- Sits on a motor's shaft and drives the first wheel of a window opener, which must not turn back when power is off.
- Datum: the bearing's face toward the motor; distances run away from the motor.
- Motor shaft: 2 mm, with a 2.02 mm knurl; it ends at 16.5 mm.
- Ball bearing 4 x 8 x 3 mm, from 0 to 3 mm. Its inner ring is 5 mm outside, and is fixed with retaining compound. A plate with a 6.6 mm eye holds the outer ring, up to 3.85 mm.
- Wheel: acetal, 39 right-hand teeth, module 0.4, profile shift -0.5, 16 mm outside. Its axis crosses 10 mm from the shaft's, at 12.7 mm.
- 7,300 rpm unloaded; 7.8 mN m and 15 N along the shaft at full load, both ways, half as much again at peak.
- Greased for life; 20,000 a year.

To hold the window without power, the worm gets one start and a shallow lead. Module 0.4 on a 4.8 mm pitch diameter gives 4.8°, which locks while friction stays above 0.083. Brass C360 cuts cleanly and runs well on acetal.

The seat is 3.97 mm, to leave a film of retaining compound in the bearing. Behind it a 4.8 mm shoulder pushes on the inner ring only and clears the plate's eye. Thrust thus reaches the bearing both ways: by the shoulder in one direction, by the bonded seat in the other.

A 3.6 mm neck, thinner than the 3.8 mm thread root, lets the threading tool run out. The thread is 5.6 mm outside and runs from 8 mm to the end at 16.5 mm, which covers the wheel's contact on both sides.

Seat, bore and thread are cut in one chucking, so they run true at motor speed.

The model, in build123d:

```python
"""Worm. One start, right-handed. The thrust bearing sits on its end at z = 0."""

import math
from build123d import *

WORM_MODULE = 0.4
WORM_LEAD = math.pi * WORM_MODULE
WORM_D, WORM_ROOT, WORM_GROOVE, WORM_L, WORM_END = 5.6, 3.8, 0.34, 16.5, 1
WORM_SHOULDER_D, WORM_SHOULDER_L, WORM_NECK, WORM_NECK_L, WORM_SEAT = 4.8, 0.7, 3.6, 3.3, 3.97  # the seat leaves room for retaining compound
MOTOR_SHAFT = 2
THRUST_W = 3
CUT = Mode.SUBTRACT


def slope(degrees):
    return math.tan(math.radians(degrees))


def turned(*profile):
    """A solid of revolution about Z through (radius, z) points."""
    with BuildPart() as piece:
        with BuildSketch(Plane.XZ):
            Polygon(*profile, align=None)
        revolve(axis=Axis.Z)
    return piece.part


WORM_NECK_Z = THRUST_W + WORM_SHOULDER_L
WORM_THREAD_Z = WORM_NECK_Z + WORM_NECK_L + (WORM_D - WORM_NECK) / 2

r, root, seat, bore = WORM_D / 2, WORM_ROOT / 2, WORM_SEAT / 2, MOTOR_SHAFT / 2
mouth = WORM_GROOVE / 2 + (r + 0.05 - root) * slope(20)
with BuildPart() as one_turn:
    with BuildLine():
        path = Helix(WORM_LEAD, WORM_LEAD, root)
    with BuildSketch(Plane.XZ):
        Polygon((root, -WORM_GROOVE / 2), (r + 0.05, -mouth), (r + 0.05, mouth), (root, WORM_GROOVE / 2), align=None)
    sweep(path=path, is_frenet=True)
with BuildPart() as worm:
    add(turned((bore, 0), (seat - 0.2, 0), (seat, 0.2), (seat, THRUST_W), (WORM_SHOULDER_D / 2, THRUST_W), (WORM_SHOULDER_D / 2, WORM_NECK_Z),
               (WORM_NECK / 2, WORM_NECK_Z), (WORM_NECK / 2, WORM_NECK_Z + WORM_NECK_L), (r, WORM_THREAD_Z), (r, WORM_L - WORM_END), (r - WORM_END, WORM_L), (bore, WORM_L)))
    for k in range(math.ceil((WORM_NECK_Z + mouth) / WORM_LEAD), int(WORM_L / WORM_LEAD) + 1):
        add(Pos(0, 0, k * WORM_LEAD) * one_turn.part, mode=CUT)

result = worm.part
```
